- This former carries the 220 V output winding of a 10 VA transformer: 2,200 turns, 0.138 mm over the enamel, at least 45 mm² of section beside the tongue.
- Datum: the tongue's axis. The tongue is 16 mm wide (x) and 24 mm deep (y).
- Below it is a flat insulating floor; the core's yoke is 11.7 mm above that. The surrounding pocket is 30.1 × 42.6 mm at the floor, corners 3.7 mm, widening 0.5° a side. The coil may be 28 mm wide.
- Beyond y = ±13.5 mm there is 3 mm free above yoke-face level.
- Two 2.2 mm leads, taped down on the winding's front, turn and leave upward at x = ±6.5, y = −19.5 mm. Each must stand a 10 N pull.
- The winding's start, a 0.3 mm skein, must get out at the front past all later layers.
- 80 °C in service, 100 °C bake, flame-retardant.
- 100,000 a year.

The winding needs height, so the walls are thin: tube 0.7 mm, lower flange 0.6 mm and upper flange 1.2 mm at their ends. At the narrowest, in the middle, that leaves 9.33 mm between flanges and 5.04 mm beside the tube, or 47 mm². The bore is 16.3 × 24.4 mm.

It is injection moulded in flame-retardant PA6 with two slides that pull to front and rear. The flanges open 0.5° that way, and the tube's long walls are widest at the middle, where the slides meet. Tube corners have a 1 mm radius for the fine wire.

The upper flange has three slots at each end. The two that take leads are 1.9 mm wide, so they pinch the 2.2 mm insulation. A pull bears on this grip and on the leads' tape; that the two together hold 10 N is still to be tried. A groove 0.6 mm wide between slots takes the start outward, sunk 0.4 mm into the flange. The slots weaken the flange, so a 1.5 mm cross rib and four gussets stiffen each end, clear of the yoke. The lower flange is 29.6 mm wide against 30 mm above, to lead into the pocket.

CAD program (build123d, mm):

```python
"""Secondary bobbin."""

from math import isclose, radians, tan
from build123d import *

CORE_W = 48
STACK = 24
TONGUE = CORE_W / 3
WINDOW_H = CORE_W / 2
DRAFT = 0.5
SLOPE = tan(radians(DRAFT))
BORE_W = TONGUE + 0.3
BORE_L = STACK + 0.4
PACK_H = WINDOW_H - 0.4  # over this bobbin, the floor under it and a second bobbin below
WALL = 0.6  # inner (lower) flange, and the floor under it
TUBE_WALL = 0.7
TUBE_X = BORE_W / 2 + TUBE_WALL
TUBE_Y = BORE_L / 2 + TUBE_WALL
TUBE_R = 1
ROOT_R = 0.3  # inside corners
FLANGE_W = 30
FLANGE_L = 42
FLANGE_T = 1.2
FLANGE_R = 3.5
FLANGE_RISE = FLANGE_L / 2 * SLOPE
INNER_FLANGE_W = 29.6  # leads the bobbin into its pocket
SECTION = (PACK_H - WALL) / 2 - WALL - FLANGE_T
BOBBIN_TOP = SECTION / 2 + FLANGE_T  # from the middle of its winding space
BOBBIN_FOOT = -SECTION / 2 - WALL
GROOVE_X = 4.1  # in the outer flange, for the winding's start
GROOVE_W = 0.6
GROOVE_DEPTH = 0.4
LEAD_PITCH = 13
SLOT_DEPTH = 2.6
OUTPUT_X = LEAD_PITCH / 2
TOP_SLOTS = (3, 3)  # count, width
GRIP_W = 1.9  # a lead fills its slot, which pinches the insulation
SLOT_R = 0.9
TOOTH_R = 0.5
RIB_T = 1
RIB_H = 1.5
RIB_Y = 14.2
GUSSET_TIP = 19.8
GUSSET_XS = (-8.5, -LEAD_PITCH / 4, LEAD_PITCH / 4, 8.5)
COIL_H = SECTION - 2 * FLANGE_RISE


def tube_outline():
    """Outside of a bobbin's tube; its long walls have draft for the mould's slides."""
    x, y, ridge = TUBE_X, TUBE_Y, TUBE_X + TUBE_Y * SLOPE
    with BuildSketch() as outline:
        Polygon((x, y), (-x, y), (-ridge, 0), (-x, -y), (x, -y), (ridge, 0), align=None)
        fillet(outline.vertices().filter_by(lambda v: abs(v.Y) > TUBE_R), TUBE_R)
    return outline.sketch


def winding_space(width, length):
    """Room between a bobbin's drafted flanges, with the groove that takes the winding's start out past its layers."""
    nose = COIL_H / 2
    heel = nose + length / 2 * SLOPE
    with BuildPart() as space:
        with BuildSketch(Plane.YZ):
            Polygon((0, -nose), (length / 2, -heel), (length / 2, heel), (0, nose), align=None)
            mirror(about=Plane.YZ)
        extrude(amount=width / 2, both=True)
        tube = extrude(tube_outline(), amount=SECTION, both=True, mode=Mode.SUBTRACT).solid()
        fillet(space.edges().filter_by(Axis.Z, reverse=True).filter_by(lambda e: tube.is_inside(e.center(), 0.001)), ROOT_R)
        with BuildSketch(Plane.YZ.offset(GROOVE_X)):
            Polygon((-TUBE_Y, 0), (-TUBE_Y, nose + TUBE_Y * SLOPE + GROOVE_DEPTH), (-length / 2, heel + GROOVE_DEPTH),
                    (-length / 2, 0), align=None)
        extrude(amount=GROOVE_W / 2, both=True)
    return space.part


def bobbin(slots, slot_width, lead_x):
    with BuildPart() as former:
        with BuildSketch():
            RectangleRounded(FLANGE_W, FLANGE_L, FLANGE_R)
        extrude(amount=BOBBIN_TOP)
        # Lead slots
        with BuildSketch():
            for slot in GridLocations(LEAD_PITCH / (slots - 1), FLANGE_L, slots, 2):
                takes_lead = slot.position.Y < 0 and isclose(abs(slot.position.X), lead_x)
                with Locations(slot):
                    RectangleRounded(GRIP_W if takes_lead else slot_width, 2 * SLOT_DEPTH, SLOT_R)
        extrude(amount=BOBBIN_TOP, mode=Mode.SUBTRACT)
        rows = former.edges().filter_by(Axis.Z).group_by(Axis.Y)
        fillet((rows[0] + rows[-1]).filter_by_position(Axis.X, GUSSET_XS[0], GUSSET_XS[-1]), TOOTH_R)
        # Inner flange and tube
        with BuildSketch():
            RectangleRounded(INNER_FLANGE_W, FLANGE_L, FLANGE_R)
        extrude(amount=BOBBIN_FOOT)
        add(winding_space(2 * FLANGE_W, 2 * FLANGE_L), mode=Mode.SUBTRACT)
        # Bore, drafted from its middle
        with BuildSketch():
            RectangleRounded(BORE_W, BORE_L, ROOT_R)
        extrude(amount=SECTION, both=True, taper=-DRAFT, mode=Mode.SUBTRACT)
    return former.part


with BuildPart() as former:
    add(bobbin(*TOP_SLOTS, OUTPUT_X))
    # Cross ribs and gussets that stiffen the flange between the slots
    with Locations((0, 0, BOBBIN_TOP + RIB_H / 2)), GridLocations(0, 2 * RIB_Y + RIB_T, 1, 2):
        Box(2 * GUSSET_XS[-1] + RIB_T, RIB_T, RIB_H)
    with BuildSketch(*[Plane.YZ.offset(x) for x in GUSSET_XS]):
        Polygon((RIB_Y + RIB_T, BOBBIN_TOP), (GUSSET_TIP, BOBBIN_TOP), (RIB_Y + RIB_T, BOBBIN_TOP + RIB_H), align=None)
        mirror(about=Plane.YZ)
    extrude(amount=RIB_T / 2, both=True)

result = former.part
```
